A small gearmotor raises and lowers a lifting fork by pressing on the fork's tail. You are designing the piece between them.

The shaft is 3 mm across with a flat, 2.5 mm over the flat. The tail is 1.5 mm steel sheet lying below the shaft, parallel to it. In one position its top face must be held 9.5 mm below the shaft's axis. Half a turn later it must be free to rise to 6.5 mm. The tail pushes up with about 4 N.

Along the shaft, measured back from its tip toward the motor: the tail's edge is at 3.5 mm, and the tail continues past the tip; the motor's screw heads begin at 6.9 mm. The piece must not creep off the shaft, and no lubricant is allowed. 3,000 a year.

The two heights, 9.5 and 6.5 mm, are what a plain round eccentric gives: 16 mm across, set 1.5 mm off the shaft. It has no steps, so the tail moves smoothly, and the motor sees only about 4 × 1.5 = 6 N·mm plus friction.

It is moulded in acetal, which slides on steel without grease. The rim bears on 4.5 mm of the tail's width. A pocket round the hub keeps the walls near 1.8 mm, so the rim doesn't sink as it cools, and the rim has half a degree of draft.

The D-shaped hole is 3.1 mm across and closed at its end, so the piece goes on as far as the shaft's tip and no further. A 19 mm flange, 1 mm thick, runs on the motor's side of the tail's edge. If the piece creeps outward, the flange meets that edge after 1 mm. The hub stops 0.4 mm short of the screw heads.

CAD program (FreeCAD, mm):

```python
"""Cam. Z runs along the shaft's axis, away from the motor: the tail's edge is at z = 4, the shaft's tip at z = 7.5. The tail is on the -Y side when it is held down."""

from math import radians, tan

import FreeCAD as App
import Part
from FreeCAD import Vector

CAM_D = 16
CAM_THROW = 1.5


def boss(x, y, d, z0, z1, slant=1):
    """A round boss or core pin, d across at z0, that narrows toward z1."""
    height = abs(z1 - z0)
    base, way = Vector(x, y, z0), Vector(0, 0, z1 - z0)
    if slant:
        return Part.makeCone(d / 2, d / 2 - height * tan(radians(slant)), height, base, way)
    return Part.makeCylinder(d / 2, height, base, way)


def d_shaft(d, flat_at, z0, z1):
    beyond_flat = Part.makeBox(2 * d, d - flat_at, z1 - z0, Vector(-d, flat_at, z0))
    return boss(0, 0, d, z0, z1, 0).cut(beyond_flat)


cam = boss(0, 0, 7, 3, 1, 0).multiFuse([
    boss(0, -CAM_THROW, CAM_D, 3, 8.5, 0.5),
    boss(0, -CAM_THROW, CAM_D + 3, 3, 2, 0),  # this flange runs beside the fork's tail, which keeps the cam on its shaft
]).removeSplitter()
cam = cam.cut(boss(0, -CAM_THROW, CAM_D - 3.6, 8.5, 4, 1).cut(boss(0, 0, 6.6, 4, 8.5, 1)))
cam = cam.cut(d_shaft(3.1, 1.05, 0, 7.5))  # slides onto the gearmotor's 3 mm D shaft, as far as its tip

result = cam.removeSplitter()
Part.show(result)
```
